A pool robot is pushed by a water jet from one end. When that end is idle, a pair of flaps must close against a seat so that no water is drawn back in. This part is the seat.

Datum: the nozzle's axis and the outer face of the spout's floor, forward positive.
- The floor is 2.6 mm thick. Its hole is about 60.8 mm across with flats 29.1 mm above and below the axis at mid-thickness. The hole runs level while the axis rises forward at 18 degrees, so straight along the axis only 28.6 mm is free above and below. Behind the floor the spout's inside is 33.8 mm in radius at its narrowest. The part comes through from inside.
- The pump's duct ends 3.1 mm behind the datum, 28.6 mm wide and 33.6 mm high.
- The closed flaps' backs lie at 7.6 mm. Together they form a 56.4 mm round, cut off 17.4 mm to each side.
- Their 2 mm pivots stand upright, 20 mm to each side at 7.6 mm, and end 19.1 mm above and below the axis. Between them, 16.5 mm up and down, turns a 3.6 mm knuckle.
- A front ring closes the pivots and is drawn up by two 2.9 mm screws from behind, 26.5 mm to each side.
- 63 l/min must give at least 1 N of thrust.

60,000 a year, for chlorinated water.

Thrust sets the opening. Through 28 x 32 mm, 1.05 l/s runs at 1.17 m/s and gives 1.2 N. That is less than 1 mm inside the duct on every side, so the water meets no large step.

The seat is one ABS moulding, parted at the back of its plate. The 2.6 mm plate fills the hole in the floor, and its two flats keep the flaps upright. Four lugs, 1.8 mm thick, reach out to 33 mm radius behind the floor. When the screws pull the ring back, the floor is trapped between ring and lugs, so the spout needs no bosses.

A hollow wall, about 2 mm thick, rises to 7.6 mm and follows the flaps' outline. Its edge is the sealing face, and inside it the water can spread behind the flaps. Beside it stand four small blocks with half-round saddles, 2.3 mm across, for the rear half of each pivot. They stay outside the knuckles, which turn freely between them.

The part in build123d (millimetres):

```python
"""Nozzle seat. It comes through the spout from inside and carries the flaps; the ring is screwed to it, with the spout's floor between them.

The origin is on the nozzle's axis, 8 mm in front of the floor's outer face; X runs across, Y up and Z forward."""

from math import radians, sqrt, tan
from build123d import *

CUT = Mode.SUBTRACT
BOTH = (1, -1)
CORNERS = ((1, 1), (-1, 1), (-1, -1), (1, -1))
WALL = 2.6
RING_SEAT = -8
RING_SCREW, SEAT_RADIUS, SEAT_LUG = 26.5, 29.8, 33
FLAP_RADIUS = 28.2
FLAP_EDGE = 17.4
FLAP_HINGE = 20
FLAP_BACK = -0.4
FLAP_KNUCKLE = 16.6
FLAP_PIN_D, FLAP_PIN_END = 2, 19.1
THROAT = (28, 32)
CLEAR_D = 3.3


def circle(d, at=(0, 0)):
    return Pos(*at) * Face(Wire.make_circle(d / 2))


def oblong(w, h, r=0, at=(0, 0), angle=0):
    with BuildSketch() as sketch:
        with Locations(at):
            if r >= min(w, h) / 2:
                SlotOverall(max(w, h), min(w, h), rotation=angle + 90 * (h > w))
            elif r:
                RectangleRounded(w, h, r, rotation=angle)
            else:
                Rectangle(w, h, rotation=angle)
    return sketch.face()


def upright(face):
    return face if face.normal_at().Z > 0 else -face


def outline(*corners):
    """A closed outline of lines; a corner given as [(x, y)] is a point on an arc between its neighbours."""
    edges, here, via = [], corners[0], None
    for corner in (*corners[1:], corners[0]):
        if isinstance(corner, list):
            via = corner[0]
            continue
        edges.append(Edge.make_three_point_arc(here, via, corner) if via else Edge.make_line(here, corner))
        here, via = corner, None
    return upright(Face(Wire(edges)))


def grown(face, by):
    return upright(Face(face.outer_wire().offset_2d(by)))


def prism(face, z0, z1, draft=0):
    """The outline at z0, drawn up or down to z1 and narrowing by the draft."""
    way = Vector(0, 0, abs(z1 - z0))
    solid = Solid.extrude_taper(face, way, draft) if draft else Solid.extrude(face, way)
    return Pos(0, 0, z0) * (solid if z1 > z0 else solid.mirror(Plane.XY))


def block(x0, x1, y0, y1, z0, z1, draft=0):
    return prism(oblong(abs(x1 - x0), abs(y1 - y0), at=((x0 + x1) / 2, (y0 + y1) / 2)), z0, z1, draft)


def along_y(face, y0, y1, draft=0):
    """An outline drawn in X and Z."""
    return Plane.XZ.location * prism(face, -y0, -y1, draft)


def spun(*corners, at=(0, 0)):
    """A profile in radius and height, revolved about an upright axis."""
    return Pos(*at) * Solid.revolve(Plane.XZ.location * outline(*corners), 360, Axis.Z)


def post(d, z0, z1, at=(0, 0), draft=0):
    """Diameter d at z0, narrowing by the draft toward z1."""
    return spun((0, z0), (d / 2, z0), (d / 2 - abs(z1 - z0) * tan(radians(draft)), z1), (0, z1), at=at)


def flap_plan(radius, edge):
    """The round of the two flaps, cut off at each side."""
    w = sqrt(radius ** 2 - edge ** 2)
    return outline((edge, -w), (edge, w), [(0, radius)], (-edge, w), (-edge, -w), [(0, -radius)])


def seat_plan(play=0):
    """A round with two flats, which keep the flaps upright."""
    return Rot(0, 0, 90) * flap_plan(SEAT_RADIUS + play, FLAP_RADIUS + 0.3 + play)


def flap_pivots():
    """Room for the four pivots of a pair of flaps."""
    return [along_y(circle(FLAP_PIN_D + 0.3, (i * FLAP_HINGE, FLAP_BACK)), j * (FLAP_KNUCKLE - 1), j * (FLAP_PIN_END + 0.3)) for i, j in CORNERS]


back, ledge = RING_SEAT - WALL, flap_plan(FLAP_RADIUS - 0.2, FLAP_EDGE + 0.2)
with BuildPart() as part:
    add([prism(seat_plan(), back, RING_SEAT), prism(ledge, RING_SEAT, FLAP_BACK, 1)])
    add([Rot(0, 0, a) * block(SEAT_RADIUS - 2, SEAT_LUG, -4, 4, back, back - 1.8) & post(2 * SEAT_LUG, back, back - 2) for a in (35, 145, 215, 325)])
    add([block(i * (FLAP_EDGE - 1), i * (FLAP_HINGE + 2.1), j * (FLAP_KNUCKLE + 0.1), j * (FLAP_PIN_END + 0.3), RING_SEAT, FLAP_BACK - 0.05, 1) for i, j in CORNERS])
    add(prism(grown(ledge, -2.1), FLAP_BACK, RING_SEAT, 1), mode=CUT)
    add([prism(oblong(*THROAT, 3), RING_SEAT, back), *flap_pivots(), *[post(CLEAR_D, RING_SEAT, back, (s * RING_SCREW, 0)) for s in BOTH]], mode=CUT)

result = part.part
```
